- The fixed face of a holding brake: a turning friction disc is pressed against it.
- Datum: the disc's face, on the shaft's axis.
- Disc: 82 mm outside, pressed on with 672 N; it puts about 8.2 N m on the plate.
- Support: three spacers, 7 mm in diameter, flush with the datum on a 90 mm circle at 30°, 150° and 270°. An M4 screw passes through each; its head, 2.2 mm high, lies on the plate's far side.
- A splined hub, 43 mm across, turns in the middle.
- Room: a 110 mm bore round it; in front of the datum, wire ends on a circuit board at 7.7 mm and, at 90° only, motor leads at 6.1 mm.
- Dry, about 100 °C.
- 20,000 a year.

The plate hangs on three points only, so bending settles its thickness. At 3.2 mm it clears the leads by 2.9 mm, and its screw heads clear the wire ends by 2.3 mm.

Treat each third as a beam built in at the screws: 224 N over a 78 mm span gives 224 × 78 / 12 = 1,460 N mm. Beside a screw hole 19 mm of width is left, so the stress is about 45 MPa, low for S235.

The ring is 104 mm outside, which leaves 4.8 mm of metal beyond the screw holes, and 57 mm inside, well clear of the hub. The disc rubs between 28.5 and 41 mm radius, inside the spacers. The three holes are 4.5 mm.

A progressive die stamps the blank. Both faces are then ground, since the disc needs a flat partner, and the plate is zinc plated.

CAD program (FreeCAD, mm):

```python
"""Brake plate. z = 0 is the far side, under the screw heads; the disc's face, the datum, is at z = PLATE_T."""

import math
import FreeCAD as App
import Part
from FreeCAD import Vector

CLEAR = {2: 2.4, 2.5: 2.9, 3: 3.4, 4: 4.5, 5: 5.5}
BRAKE_PCD = 90
BRAKE_M = 4
BRAKE_SCREW_ANGLE = 30
PLATE_D = 104
PLATE_BORE = 57
PLATE_T = 3.2


def polar(radius, angle):
    return radius * math.cos(math.radians(angle)), radius * math.sin(math.radians(angle))


def ring_of(pcd, count, start=0):
    return [polar(pcd / 2, start + 360 * k / count) for k in range(count)]


BRAKE_SCREWS = ring_of(BRAKE_PCD, 3, BRAKE_SCREW_ANGLE)


def tube(outside, bore, length):
    ring = Part.makeCylinder(outside / 2, length)
    return ring.cut(Part.makeCylinder(bore / 2, length + 2, Vector(0, 0, -1)))


plate = tube(PLATE_D, PLATE_BORE, PLATE_T)
for x, y in BRAKE_SCREWS:
    plate = plate.cut(Part.makeCylinder(CLEAR[BRAKE_M] / 2, PLATE_T + 2, Vector(x, y, -1)))

result = plate
Part.show(result)
```
